A toy spider's face has an opening for its right eye. I need the window that fills it and glows red.

Datum: the opening's centre on the outside of the face; x outward from the head's middle, z up, y back. From the front the opening runs through (-5.5, -1.7), (-3.5, 1.3), (-0.6, 3.5), (2.5, 3.7), (4.9, 2.5), (5.2, 1.8), (5.2, 1), (4, -2), (1.7, -3.7), (-1.3, -3.9) and (-3.8, -3). The wall is 1.8 mm thick, and a lid round the opening stands about 1 mm out from it at the opening's edge and rises to a crest of 1.2 to 2.3 mm. At z = 0 the wall's outside is an ellipse in plan, half axes 33.5 across and 44.4 along y, centred at x = -24.8, y = 29.9. Going up, it leans back 26 degrees.

The part also holds a 3 mm LED, 5.2 mm long with a 3.8 mm flange, pointing forward along y through the datum. Small fingers will pick at the eye; it must not come out forwards. 100,000 a year.

It has to pass light, survive fingers and hold a lamp, so I mould it in red polycarbonate. The mould opens along y, the lamp's direction, so window sides and lamp bore need no slide.

The window keeps the opening's outline at 97%, which leaves 0.1 to 0.17 mm round it. Its face follows the head's curve, 1.2 mm outside it, and so stands just proud of the lid's edge, but no higher than its crest. Behind the wall a flange 1 mm thick reaches 1 to 1.7 mm past the opening at the top, bottom and inner side, so the lens goes in from inside and can't be pulled out; glue only keeps it from falling back. Toward the side of the head the face turns nearly parallel to y, so I cut the flange off flat there and the outer edge has none; the close fit in the opening keeps that edge from swinging out.

The lamp sits in a 3.1 mm bore within a 5 mm socket, and its flange stops on the socket's end. The bore is 0.1 mm wider than the lamp, so a drop of glue keeps it from sliding back.

The part in CadQuery (millimetres):

```python
"""Right lens. The brief's datum lies at (-24.8, -56.9, 43) here, and outward is -x; y runs back and z up as in the brief."""

import math
import cadquery as cq

WALL = 1.8
DRAFT = 0.6
SEAM_Z = 26
DOME_DRAFT = 1.7
HEAD = (-27, 35.5, 47, 43.5, 2.45, 0)
EYE_OPENING = [(19.3, 41.3), (21.3, 44.3), (24.2, 46.5), (27.3, 46.7), (29.7, 45.5), (30, 44.8), (30, 44), (28.8, 41), (26.5, 39.3), (23.5, 39.1), (21, 40)]
EYE_AT, EYE_LAMP_Y, LENS_RISE, LENS_BACK_Y = (24.8, 43), -48, 1.2, -44


def polar(start, length, angle):
    return start[0] + length * math.cos(math.radians(angle)), start[1] + length * math.sin(math.radians(angle))


LAMP_D = 3
LAMP_FLANGE = 3.8
LAMP_H = 5.2


def tan(angle):
    return math.tan(math.radians(angle))


def brick(x0, x1, y0, y1, z0, z1):
    return cq.Workplane("XY").box(x1 - x0, y1 - y0, z1 - z0, centered=False).translate((x0, y0, z0))


def peg(root, tip, d, draft=DRAFT):
    """A round post or core pin, d across at its tip and wider toward its root."""
    root = cq.Vector(*root)
    way = cq.Vector(*tip) - root
    if draft:
        post = cq.Solid.makeCone(d / 2 + way.Length * tan(draft), d / 2, way.Length, root, way)
    else:
        post = cq.Solid.makeCylinder(d / 2, way.Length, root, way)
    return cq.Workplane(obj=post)


def smooth(points, z):
    edge = cq.Edge.makeSpline([cq.Vector(x, y, z) for x, y in points], periodic=True, parameters=list(range(len(points) + 1)))
    return cq.Wire.assembleEdges([edge])


def girth(form, off, h):
    """How wide a dome is at h above the seam, as a share of its width there."""
    _, a, _, c, n, _ = form
    return (1 - min(max(h, 0) / (c + off), 1) ** n) ** (1 / n) * (1 - h * tan(DOME_DRAFT) / a)


def middle(form, h):
    return form[0] - form[5] * (h / form[3]) ** 2


def dome(form, off=0):
    """The smooth body of the head, grown by off. It runs 3 past its edge at SEAM_Z."""
    y, a, b, c, n, _ = form
    turns = [math.radians(t) for t in range(8, 89, 8)]
    heights = [-3] + [(c + off) * math.sin(t) / (math.cos(t) ** n + math.sin(t) ** n) ** (1 / n) for t in turns]
    ring = [polar((0, 0), 1, 22.5 * k - math.copysign(90, y)) for k in range(16)]
    sections = []
    for h in heights:
        share = girth(form, off, h)
        sections.append(smooth([(u * (a + off) * share, middle(form, h) + v * (b + off) * share) for u, v in ring], SEAM_Z + h))
    return cq.Workplane(obj=cq.Solid.makeLoft(sections))


def eye_wire(points):
    points = [cq.Vector(*p) for p in points]
    runs = points[:5], points[4:7], points[6:] + points[:1]
    return cq.Wire.assembleEdges([cq.Edge.makeSpline(run, parameters=list(range(len(run)))) for run in runs])


def eye_outline(size):
    return [(EYE_AT[0] + (x - EYE_AT[0]) * size, EYE_AT[1] + (z - EYE_AT[1]) * size) for x, z in EYE_OPENING]


def eye_tunnel(size):
    """The eye's opening, drawn along y, a little wider behind."""
    sections = [eye_wire([(x, y, z) for x, z in eye_outline(size + more)]) for y, more in ((-70, -0.03), (-38, 0.07))]
    return cq.Workplane(obj=cq.Solid.makeLoft(sections, True))


def make_left_lens():
    x, z = EYE_AT
    return (
        dome(HEAD, LENS_RISE).intersect(eye_tunnel(0.97))
        .union(dome(HEAD, -WALL - 0.08).intersect(eye_tunnel(1.3)))  # flange
        .cut(dome(HEAD, -WALL - 1.1))
        .cut(brick(0, 60, LENS_BACK_Y, 0, 0, 99))
        .union(peg((x, -62, z), (x, EYE_LAMP_Y - 1, z), LAMP_D + 2).intersect(dome(HEAD, -WALL - 0.6)))  # lamp socket
        .cut(peg((x, EYE_LAMP_Y + 4, z), (x, EYE_LAMP_Y - LAMP_H - 0.3, z), LAMP_D + 0.1, 0))
        .cut(peg((x, EYE_LAMP_Y + 6, z), (x, EYE_LAMP_Y - 1, z), LAMP_FLANGE + 0.3))
    )


result = make_left_lens().mirror("YZ")
```
